We need 20,000 pins a year to pass the push of a circuit breaker's closing spring, up to 0.96 kN, from a roller into a pair of drive levers. The levers are 5 mm thick, stand with their inner faces 20 mm either side of the middle plane, and have honed 8 mm holes; they must stay that far apart and swing as one. The roller, 30 mm long and bored to suit the pin, has to turn freely and stay in the middle through 8,000 operations, with grease applied only at assembly.

This pin is both an axle and a spacer, so it is stepped. The middle, 9.94 mm in diameter and 40 mm long, carries the roller. The ends are 8.03 mm, pressed into the levers' 8 mm holes up to shoulders almost 1 mm high, which fix the 40 mm gap. They finish flush with the levers' outer faces.

Strength is ample: 0.48 kN at each lever, over 22.5 - 7.5 = 15 mm, bends the middle with 7.2 N m, or 75 MPa.

Two clip grooves, 9 mm at the bottom, start 15.2 mm from the middle and leave the roller 0.2 mm at each end. Without clips it could wander 5 mm, and one lever would then take 61% of the push.

I head the pin from 42CrMo4 wire and extrude both ends, which wastes almost no steel. Hardening and grinding give a running surface and true press seats.

The model, in CadQuery:

```python
"""Spring pin."""

import cadquery as cq

PLAY = 0.06  # running fits, off the shaft
HARD_TIGHT = 0.03
END_PLAY = 0.2
CLIP = {4: (9, 0.7), 5: (11, 0.7), 6: (12, 0.7), 7: (14, 0.9), 9: (18.5, 1.1), 12: (23, 1.3)}  # DIN 6799: outside diameter and thickness, by groove
PIN_D = 8
LEVER_X = 20
LEVER_T = 5
SPRING_PIN_D = 10
SPRING_ROLLER = (20, 30)


def groove(d, z):
    """Ring to cut for a DIN 6799 clip, up from z of the flank nearer the roller; the clip bears on the other."""
    width = CLIP[d][1] + 0.05
    return cq.Workplane("XY", origin=(0, 0, z)).circle(d).circle(d / 2).extrude(width)


end, seat = LEVER_X + LEVER_T, SPRING_ROLLER[1] / 2 + END_PLAY
pin = (
    cq.Workplane("XY")
    .circle((PIN_D + HARD_TIGHT) / 2)
    .extrude(end, both=True)
    .union(cq.Workplane("XY").circle((SPRING_PIN_D - PLAY) / 2).extrude(LEVER_X, both=True))
    .faces("<Z or >Z")
    .edges()
    .chamfer(0.5)
)
clip_groove = groove(9, seat)
result = pin.cut(clip_groove).cut(clip_groove.mirror("XY"))
```
